Design the tube of a pneumatic cylinder for fatigue tests: 6 bar in use, 10 bar at most, with the piston moving at up to 300 mm/s for a million cycles between overhauls.

The piston suits an 80 mm bore, is 44 mm long and travels 250 mm. It carries two nitrile lip seals and a PTFE ring, and it goes in from the end. At each end a cap enters the tube with a 79.9 mm spigot; spigot and bumper together take up 8 mm of the length. An O-ring, 82 x 1.5 mm, lies in the cap's face in a groove that reaches out to 85.2 mm diameter and seals on the tube's end.

Four 10 mm tie rods on a 72 mm square run past the outside and clamp the caps together with about 10 kN each. Twenty tubes a year.

Length follows from the travel: 250 + 44 + 2 × 8 = 310 mm.

The clamping, not the air, decides the wall. Outside the O-ring groove only a narrow ring of the end face meets the cap. At 88 mm outside diameter it has 381 mm², so 40 kN presses it to 105 MPa. At 86 mm it would have 108 mm² and see 370 MPa, beyond the yield of 6061-T6. The tie rods leave room for 91.8 mm. Air at 10 bar adds only 13 MPa of hoop stress at the thinnest place.

Both mouths open to 81.6 mm over 3 mm, a 15° lead-in that lets the seals' lips enter unhurt and still leaves the O-ring a flat face.

We start from drawn tube, bore and face it, then hone it to Ra 0.2 and 0.03 mm above the H8 limits. Hard anodising, 0.03 mm thick, grows inward by half its thickness on each side and so brings the bore back to H8. The layer and a polish give the seals a face that wears slowly.

CAD program (build123d, mm):

```python
"""Barrel."""

import math
from build123d import *

UP = (0, 0, 1)
CUT = Mode.SUBTRACT
LEAD_IN = 0.5
BORE = 80
BARREL_D = 88
BARREL_L = 310
BARREL_MOUTH = (BORE + 1.6, 3)  # a 15 degree lead-in that is wider than the lips of the piston seals


def aim(at, way):
    """The place at a point whose z axis points along `way`."""
    return Plane(origin=at, z_dir=way).location


def outline(plane, points):
    """A closed sketch through (u, v), or (u, v, radius) at a round corner."""
    with BuildSketch(plane) as sketch:
        Polygon(*[p[:2] for p in points], align=None)
        for u, v, radius in (p for p in points if len(p) == 3):
            fillet(sketch.vertices().sort_by_distance((u, v, 0))[0], radius)
    return sketch.sketch


def turn(profile, at=(0, 0, 0), way=UP, mode=Mode.ADD):
    """Revolves (diameter, z) points about the line through `at` along `way`."""
    section = outline(Plane.XZ, [(d / 2, *rest) for d, *rest in profile])
    revolve(aim(at, way) * section, Axis(at, way), mode=mode)


def drill(bores):
    for b in bores:
        wide, deep = b.seat
        mouth = [(wide, 0), (wide, deep), (b.d, deep)] if wide else [(b.sink, 0), (b.d, (b.sink - b.d) / 2)] if b.sink else [(b.d, 0)]
        if wide and b.fit:
            mouth[:1] = [(wide + 2 * LEAD_IN, 0), (wide, LEAD_IN)]
        wall = [(b.d, b.thread), (b.core, b.thread), (b.core, b.depth)] if b.thread and b.thread < b.depth else [(b.d, b.depth)]
        point = b.core / 2 / math.tan(math.radians(70)) if b.blind else 0
        points = [(0, 0), *mouth, *wall, (0, b.depth + point)]
        turn([p for k, p in enumerate(points) if p != points[k - 1]], b.at, b.way, CUT)


BARREL_BORE = [(BARREL_MOUTH[0], BARREL_L), (BORE, BARREL_L - BARREL_MOUTH[1]), (BORE, BARREL_MOUTH[1]), (BARREL_MOUTH[0], 0)]
profile = [(BARREL_D, 0), (BARREL_D, BARREL_L), *BARREL_BORE]
bores = ()

with BuildPart() as piece:
    turn(profile)
    drill(bores)

result = piece.part
```
